A hook holds each folding arm of a drone open. Design the hand lever that draws this hook tight and stays shut by itself.

It turns on a 6 mm pin in a slot 18.8 mm wide. The hook is 10 mm wide, in the middle of the slot, and pulls on a greased bronze roller, 14 mm bore, 18 mm outside and 14 mm long, which the lever must carry. From open to shut the roller has to draw the hook at least 0.8 mm, which raises its pull from nothing to 2 kN. In flight it reaches 5.5 kN.

From the pin's axis, a flat rib lies 8 mm to the outside, where the shut lever can rest. The hook pulls the roller along this rib, toward the shut lever's grip, but leaning 7° to the outside. The slot's floor lies 12 mm to the inside and can stop it when open. It may swing up to 60°. A gloved hand should need less than 80 N. 800 a year, in spray and dust.

An eccentric does both jobs. The roller sits on a 14 mm boss whose centre is 3 mm off the pin. Over 52° of swing, the last 7° past centre, it draws the hook 3 × (cos 7° − cos 45°) = 0.86 mm. Past centre, 5.5 kN acts 0.37 mm off the pin and presses the lever onto the rib with 2 N m, so flight loads keep it shut.

Closing peaks at about 1.8 N m, with the pull near 1.4 kN at 25° before centre, plus up to 2.4 N m of friction. At 65 mm from the pin that is some 65 N.

Only 1 mm of metal is left between pin and roller at the boss's thin side, so the lever is milled from 7075-T6. Beside the hook its arm is 4 mm thick, to fit the slot; farther out the grip thickens to 10 mm for the fingers. A small lug meets the slot's floor and stops the lever when open.

CAD program (FreeCAD, mm):

```python
"""Latch lever. Its eccentric boss carries the roller, draws the hook 0.85 mm, and comes to rest past centre. Should it be opened, the hook still holds the arm."""

import math

import FreeCAD as App
import Part
from FreeCAD import Vector


def sin(degrees):
    return math.sin(math.radians(degrees))


def cos(degrees):
    return math.cos(math.radians(degrees))


PAD_Y = -53
LATCH_T = 10
LATCH_Y = -45
LATCH_FLOOR = -33
CATCH_D = 6
JAW_LEAN = 7
LEVER_L, LEVER_T, LEVER_GRIP, LEVER_OPEN, LEVER_PAST = 70, 4, 10, 52, 7
CAM_D = 14
CAM_THROW = 3
ROLLER_D = 18


def touch(centre, toward, r):
    """The point of a circle that faces another point."""
    return centre + (toward - centre).normalize() * r


def meet(a, ra, b, rb):
    """The point at distance ra from a and rb from b, to the left of the way from a to b."""
    way = b - a
    gap = way.Length
    way.normalize()
    along = (ra**2 - rb**2 + gap**2) / (2 * gap)
    return a + way * along + Vector(-way.y, way.x, 0) * math.sqrt(ra**2 - along**2)


def arc(centre, start, end):
    """Start, middle and end of an arc shorter than a half circle."""
    middle = (start - centre) + (end - centre)
    return start, centre + middle.normalize() * (start - centre).Length, end


def rounding(before, corner, after, r):
    """Centre, start and end of the arc that rounds a corner."""
    a = (before - corner).normalize()
    b = (after - corner).normalize()
    half = a.getAngle(b) / 2
    centre = corner + (a + b).normalize() * (r / math.sin(half))
    reach = r / math.tan(half)
    return centre, corner + a * reach, corner + b * reach


LATCH_HALF = LATCH_T / 2 + 0.2
LEVER_HALF = LATCH_HALF + LEVER_T
CAM_AT = Vector(-cos(LEVER_PAST - JAW_LEAN), -sin(LEVER_PAST - JAW_LEAN), 0) * CAM_THROW
LEVER_GRIP_X, LEVER_LUG, LEVER_LUG_R = 32, 14, 2
LEVER_WEB_R = 3.2  # rounds the inside corners around the roller's disc


def lever_outline():
    """It lies on the rib when shut; its lug meets the slot's floor when open."""
    rib, lug = PAD_Y - LATCH_Y, 180 + LEVER_OPEN - math.degrees(math.asin((LATCH_FLOOR - LATCH_Y - LEVER_LUG_R) / LEVER_LUG))
    disc_r = ROLLER_D / 2
    web = LEVER_WEB_R

    # Handle
    points = [
        Vector(-10, -2, 0),
        Vector(-8, -9, 0),
        Vector(10, rib - 11, 0),
        Vector(LEVER_L - 16, rib - 9, 0),
        Vector(LEVER_L, rib - 13, 0),
        Vector(LEVER_L + 2, rib - 6, 0),
        Vector(LEVER_L - 16, rib, 0),
        Vector(3, rib, 0),
    ]
    radii = [4, 14, 30, 3, 3, 30]
    corners = [rounding(*points[i:i + 3], r) for i, r in enumerate(radii)]
    heel, heel_start, heel_end = corners[0]

    # Lug
    way = Vector(cos(lug), sin(lug), 0)
    side = Vector(-way.y, way.x, 0)
    tip = way * LEVER_LUG

    # Centres of the inside roundings
    above_lug = meet(tip, LEVER_LUG_R + web, CAM_AT, disc_r + web)
    off = LEVER_LUG_R + web
    along = CAM_AT.dot(way) + math.sqrt((disc_r + web)**2 - (off - CAM_AT.dot(side))**2)
    below_lug = way * along + side * off
    at_heel = meet(heel, radii[0] + web, CAM_AT, disc_r + web)
    at_rib = Vector(CAM_AT.x + math.sqrt((disc_r + web)**2 - (rib + web - CAM_AT.y)**2), rib + web, 0)

    disc_right = touch(CAM_AT, at_rib, disc_r)
    disc_above = touch(CAM_AT, above_lug, disc_r)
    disc_below = touch(CAM_AT, below_lug, disc_r)
    disc_heel = touch(CAM_AT, at_heel, disc_r)
    lug_above = touch(tip, above_lug, LEVER_LUG_R)
    heel_touch = touch(heel, at_heel, radii[0])

    arcs = [
        (disc_right, CAM_AT + Vector(0, disc_r, 0), disc_above),
        arc(above_lug, disc_above, lug_above),
        (lug_above, tip + way * LEVER_LUG_R, tip + side * LEVER_LUG_R),
        arc(below_lug, below_lug - side * web, disc_below),
        arc(CAM_AT, disc_below, disc_heel),
        arc(at_heel, disc_heel, heel_touch),
        arc(heel, heel_touch, heel_end),
    ]
    arcs += [arc(*corner) for corner in corners[1:]]
    arcs.append(arc(at_rib, at_rib - Vector(0, web, 0), disc_right))

    # Straight lines join the arcs that do not touch
    edges = []
    for this, following in zip(arcs, arcs[1:] + arcs[:1]):
        edges.append(Part.Arc(*this).toShape())
        if (following[0] - this[2]).Length > 1e-6:
            edges.append(Part.LineSegment(this[2], following[0]).toShape())
    return Part.Face(Part.Wire(edges))


outline = lever_outline()
outline.translate(Vector(0, 0, LATCH_HALF))
lever = outline.extrude(Vector(0, 0, LEVER_GRIP))
lever = lever.cut(Part.makeBox(LEVER_L + LEVER_GRIP_X, 2 * LEVER_L, LEVER_GRIP - LEVER_T, Vector(-LEVER_L, -LEVER_L, LEVER_HALF)))
cam = Part.makeCylinder((CAM_D - 0.04) / 2, LEVER_HALF + LATCH_HALF, CAM_AT - Vector(0, 0, LEVER_HALF))
lever = lever.fuse(cam).removeSplitter()
lever = lever.cut(Part.makeCylinder((CATCH_D + 0.05) / 2, 2 * LEVER_HALF, Vector(0, 0, -LEVER_HALF)))  # reamed

result = lever
Part.show(result)
```
